- Drives a robot's wrist up and down: it takes torque from a belt pulley into the printed wrist and supports one side of it.
- Datum: the wrist's side face, distances outward.
- The wrist's wall is 10.5 mm thick behind that face, with a motor behind it.
- The forearm's fork begins at 1 mm, so nothing else may stand out of the wrist.
- Bearing in the fork: 688, 1 to 6 mm; bore 8 mm, inner ring 10.6 mm across.
- Pulley: bore 8 mm, from 7.5 to 26.5 mm, with two set screws at 23 mm, a quarter turn apart. The belt's middle is at 13.5 mm.
- Loads: 1.7 N m of torque both ways; 200 N of belt pull.
- Swing ±165°; indoors; 100 a year.

Pressed into plastic, an 8 mm shaft would work loose under reversing torque, so this one ends in a wide flange.

The flange is 30 mm across and 3 mm thick, sunk level with the wrist's face. Four countersunk M3 screws on a 21 mm circle stay out of the 1 mm gap. They share the torque at 1.7 / (4 × 0.0105) = 40 N each. Behind the flange, 7.5 mm of wall remains for threaded inserts.

A 10 mm step, 1 mm long, bridges the gap and meets only the bearing's inner ring. From there the shaft is 8 mm across and 25.5 mm long, and ends level with the pulley. A flat 0.5 mm deep on its last 15 mm takes one set screw; the other bears on the round.

The belt pulls 10 mm outside the bearing's middle: 200 × 10 / 50 mm³ = 40 MPa, well within stainless 303. Flange and journal are turned in one chucking, so the pulley runs true to the wrist.

The model, in build123d:

```python
"""Pitch shaft. Its flange is piloted in the wrist, and four screws carry the belt's torque and its overhung pull.

z points outward from the flange's inner face, which lies 3 mm inside the wrist's side face.
"""

import math
from build123d import *

CLEARANCE = {2.2: 2.5, 2.5: 2.9, 2.9: 3.3, 3: 3.4, 4: 4.5, 5: 5.5}
LEAD_IN = 0.5  # chamfer on shafts and seats
FLAT = 0.5  # depth of a set screw's flat
PITCH_SHAFT, PITCH_SHAFT_FLAT = [(30, 3), (10, 1), (8, 25.5)], 15
PITCH_SHAFT_PCD, PITCH_SHAFT_SINK = 21, 6.8
ADD = Mode.ADD
CUT = Mode.SUBTRACT
DOWN = (Align.CENTER, Align.CENTER, Align.MAX)


def circle(pcd, count, start=0):
    return [(pcd / 2 * math.cos(a), pcd / 2 * math.sin(a)) for a in (math.radians(start + 360 * k / count) for k in range(count))]


def length(steps):
    return sum(step for _, step in steps)


def block(xs, ys, zs, mode=ADD):
    with Locations((sum(xs) / 2, sum(ys) / 2, sum(zs) / 2)):
        Box(abs(xs[1] - xs[0]), abs(ys[1] - ys[0]), abs(zs[1] - zs[0]), mode=mode)


def shaft_outline(steps, edge=LEAD_IN):
    """(radius, z) along a stepped shaft; only its two ends are chamfered."""
    radii, points, z = [0, *(d / 2 for d, _ in steps), 0], [], 0
    for k, (d, step) in enumerate(steps):
        r = d / 2
        start, end = (edge if r - other > 1.5 * edge and not other else 0 for other in (radii[k], radii[k + 2]))
        points += [(r - start, z), (r, z + start)][not start:] + [(r, z + step - end), (r - end, z + step)][:1 + bool(end)]
        z += step
    return points


def turn(steps, bore=0, edge=LEAD_IN):
    """Revolves a stepped shaft about z; a bore, if one is given, runs through and is chamfered at both ends."""
    r, top = bore / 2, length(steps)
    inside = [(r + edge, top), (r, top - edge), (r, edge), (r + edge, 0)] if bore else [(0, top), (0, 0)]
    with BuildSketch(Plane.XZ, mode=Mode.PRIVATE) as half:
        Polygon(*shaft_outline(steps, edge), *inside, align=None)
    revolve(half.sketch, Axis.Z)


def countersunk(d, sink, pcd, thick):
    """Four holes through a flange that lies on z = 0."""
    with Locations(*[(u, v, thick) for u, v in circle(pcd, 4, 45)]):
        Cylinder(CLEARANCE[d] / 2, thick, align=DOWN, mode=CUT)
        Cone(CLEARANCE[d] / 2, sink / 2, (sink - CLEARANCE[d]) / 2, align=DOWN, mode=CUT)


top, d = length(PITCH_SHAFT), PITCH_SHAFT[-1][0]
with BuildPart() as shaft:
    turn(PITCH_SHAFT)
    countersunk(3, PITCH_SHAFT_SINK, PITCH_SHAFT_PCD, PITCH_SHAFT[0][1])
    block((d / 2 - FLAT, d), (-d, d), (top - PITCH_SHAFT_FLAT, top), CUT)

result = shaft.part
```
